- Carries the camera-roll drive of a robot's wrist from a belt pulley to a mitre gear.
- Datum: the point where the mitre gears' axes cross, measured outward along this shaft.
- The mitre gear has an 8 mm bore with a driving flat, and its hub ends at 21.5 mm. The hub runs in a ball bearing of its own, from 14.5 to 21.5 mm. Keep the first 8 mm free for the mating gear.
- A ball bearing, 8 × 22 × 7 mm, lies from 24 to 31 mm.
- The pulley has a 16 mm bore with a keyway for a 5 × 5 × 8 key, and starts at 31.5 mm. A cover stands at 40.8 mm.
- Torque is up to 5 N·m, reversing. Play here shows at the camera.
- Indoors; 100 a year.

Play shows at the camera, so both ends drive positively. The gear sits on a flat 3.2 mm from the axis, milled from the inner end to 22 mm. The pulley gets a key. Both need some clearance to go together and would rattle as the torque reverses, so gear and pulley are fitted with retaining compound, which fills the gaps.

The bearing limits the shaft to 8 mm, which is thin for a 5 mm key. Outside the bearing I therefore turn a 16 mm head, 8 mm long. At its surface 5 N·m makes 625 N, half of what the 8 mm shaft would see, and a keyway 3 mm deep fits without weakening the shaft. Between them a narrow 11 mm collar bears on the bearing's inner ring only.

The weakest section is the 8 mm shaft at the flat, with about 67 MPa of shear. Quenched and tempered 42CrMo4 carries that well and can be turned and milled as supplied. The shaft starts at 10 mm and ends at 39.5 mm, 1.3 mm short of the cover.

The model, in build123d:

```python
"""Wrist shaft."""

import math
from collections import namedtuple
from build123d import *

Facing = namedtuple("Facing", "name way floor top outline")
Pocket = namedtuple("Pocket", "name way floor top outline cored", defaults=(0,))
Seat = namedtuple("Seat", "name way floor top outline cored", defaults=(0,))  # H7, with a lead-in
Tapped = namedtuple("Tapped", "name way top spots d depth through", defaults=(False,))
Spur = namedtuple("Spur", "module teeth start end play")  # the play is that of the pair, on the pitch circle
Bevel = namedtuple("Bevel", "module teeth mate hub hub_end face play")  # the face width is a share of the cone distance
Bearing = namedtuple("Bearing", "bore outside width")


def polar(r, angle, u=0, v=0):
    return u + r * math.cos(math.radians(angle)), v + r * math.sin(math.radians(angle))


def sign(way):
    return -1 if way[0] == "-" else 1


def oblong(u0, u1, v0, v1, r):
    return [(u0 + r, v0 + r, r), (u1 - r, v0 + r, r), (u1 - r, v1 - r, r), (u0 + r, v1 - r, r)]


GRIP = 0.02
BOND = 0.03
LEAD_IN = 0.5
PITCH = {2.5: 0.45, 3: 0.5, 4: 0.7, 5: 0.8, 6: 1, 8: 1.25, 10: 1.5, 12: 1.75, 16: 2, 24: 3, 30: 1.5, 32: 1.5}
MITRE_BEARING = Bearing(15, 28, 7)
SHAFT_D, SHAFT_FLAT, SHAFT_START, SHAFT_END_Y = 8, 3.2, 10, 81.5
FLANGE_PINION, FLANGE_GEAR = Spur(0.8, 17, 60.5, 70.5, 0.04), Spur(0.8, 88, 0, 10, 0.04)
WRIST_MITRE = Bevel(1.5, 16, 16, MITRE_BEARING.bore, 21.5, 0.33, 0.02)
PINION_Y = FLANGE_PINION.module * (FLANGE_PINION.teeth + FLANGE_GEAR.teeth) / 2
TRUNNION_Y = 54
TRUNNION_LENGTH = 19
TRUNNION_END_Y = TRUNNION_Y + TRUNNION_LENGTH
HEAD_D, HEAD_Y, HEAD_KEY, HEAD_KEY_FLOOR = 16, TRUNNION_END_Y + 0.5, 5, 5  # the twist pulley is keyed to the head of the wrist shaft, DIN 6885
SKETCH_PLANE = {"X": Plane.YZ, "Y": Plane.XZ, "Z": Plane.XY}
ON_FLOOR = (Align.CENTER, Align.CENTER, Align.MIN)
CUT = Mode.SUBTRACT


def point(way, level, u=0, v=0):
    return Vector({"X": (level, u, v), "Y": (u, level, v), "Z": (u, v, level)}[way[-1]])


def facing(way, level, u=0, v=0):
    """A place on a face, with Z out of the face and X along the face's first axis."""
    return Plane(point(way, level, u, v), x_dir=point(way, 0, 1, 0), z_dir=point(way, sign(way))).location


def tangents(outline):
    """For each side of an outline: where it leaves one corner, where it meets the next, and the angle of its normal."""
    sides = []
    for (u0, v0, r0), (u1, v1, r1) in zip(outline, outline[1:] + outline[:1]):
        normal = math.degrees(math.atan2(v1 - v0, u1 - u0) - math.acos((r0 - r1) / math.hypot(u1 - u0, v1 - v0)))
        sides.append((polar(r0, normal, u0, v0), polar(r1, normal, u1, v1), normal))
    return sides


def outline_sketch(axis, level, outline):
    plane = SKETCH_PLANE[axis[-1]]
    with BuildSketch(Plane(point(axis, level), plane.x_dir, plane.z_dir)) as sketch:
        if len(outline) == 1:
            with Locations(outline[0][:2]):
                Circle(outline[0][2])
        else:
            sides = tangents(outline)
            with BuildLine():
                for (u, v, r), before, after in zip(outline, sides[-1:] + sides, sides):
                    if r:
                        ThreePointArc(before[1], polar(r, before[2] + (after[2] - before[2]) % 360 / 2, u, v), after[0])
                    Line(after[0], after[1])
            make_face()
    return sketch.sketch


def prism(axis, start, end, outline, mode=Mode.ADD):
    extrude(outline_sketch(axis, min(start, end), outline), abs(end - start), dir=point(axis, 1), mode=mode)


def revolved(profile, axis="Z", centre=(0, 0), mode=Mode.ADD):
    """A round body from a profile of radius and level; a third number rounds that corner."""
    radial, along = point(axis, 0, 0.6, -0.8), point(axis, 1)
    with BuildSketch(Plane(point(axis, 0, *centre), radial, radial.cross(along))) as section:
        with BuildLine():
            Polyline([corner[:2] for corner in profile], close=True)
        make_face()
        for r, level, *rounding in profile:
            if rounding:
                fillet(section.vertices().sort_by_distance((r, level, 0))[0], rounding[0])
    revolve(section.sketch, Axis(point(axis, 0, *centre), along), mode=mode)


def chamfered(profile, size=LEAD_IN):
    """A counter-clockwise profile with each square outside corner broken."""
    out = []
    for before, corner, after in zip(profile[-1:] + profile, profile, profile[1:] + profile[:1]):
        a, b = Vector(corner) - Vector(before), Vector(after) - Vector(corner)
        if corner[0] and a.normalized().cross(b.normalized()).Z > 0.99 and min(a.length, b.length) > 2.2 * size:
            out += [tuple(Vector(corner) - a.normalized() * size)[:2], tuple(Vector(corner) + b.normalized() * size)[:2]]
        else:
            out.append(corner)
    return out


def tap_drill_depth(hole):
    return hole.depth + 2 * PITCH[hole.d]


def machine(cuts):
    """Cuts the listed faces, pockets, seats and holes."""
    for cut in cuts:
        if isinstance(cut, Seat):
            (u, v, r), mouth = cut.outline[0], cut.top - sign(cut.way) * LEAD_IN
            revolved([(0, cut.floor), (r, cut.floor), (r, mouth), (r + LEAD_IN, cut.top), (0, cut.top)], cut.way[-1], (u, v), CUT)
        elif isinstance(cut, (Facing, Pocket)):
            prism(cut.way, cut.floor, cut.top, cut.outline, CUT)
        else:
            with Locations([facing(cut.way, cut.top, *spot) * Rot(180, 0, 0) for spot in cut.spots]):
                Cylinder(cut.d / 2, cut.depth, align=ON_FLOOR, mode=CUT)
                if isinstance(cut, Tapped) and not cut.through:
                    Cylinder((cut.d - PITCH[cut.d]) / 2, tap_drill_depth(cut), align=ON_FLOOR, mode=CUT)


def shaft_profile(start, end, d=SHAFT_D):
    return [(0, start), (d / 2 + GRIP / 5, start), (d / 2 + GRIP / 5, end), (0, end)]


def flat(start, end):
    return Pocket("driving flat", "+X", SHAFT_FLAT, SHAFT_D / 2 + 0.5, oblong(-9, 9, start, end, 3.5))


HEAD_START, HEAD_END = HEAD_Y - PINION_Y, SHAFT_END_Y - PINION_Y
WRIST_SHAFT_PROFILE = [*shaft_profile(SHAFT_START, TRUNNION_END_Y - PINION_Y)[:3], (5.5, TRUNNION_END_Y - PINION_Y), (5.5, HEAD_START), ((HEAD_D - BOND) / 2, HEAD_START),
                       ((HEAD_D - BOND) / 2, HEAD_END), (0, HEAD_END)]
WRIST_SHAFT_CUTS = [flat(0, WRIST_MITRE.hub_end + 0.5), Pocket("keyway", "+X", HEAD_KEY_FLOOR, HEAD_D / 2, [(0, z, HEAD_KEY / 2) for z in (HEAD_START - 1, HEAD_END + 3)])]
profile = WRIST_SHAFT_PROFILE
cuts = WRIST_SHAFT_CUTS
edge = 0.3

with BuildPart() as piece:
    revolved(chamfered(profile, edge))
    machine(cuts)

result = piece.part
```
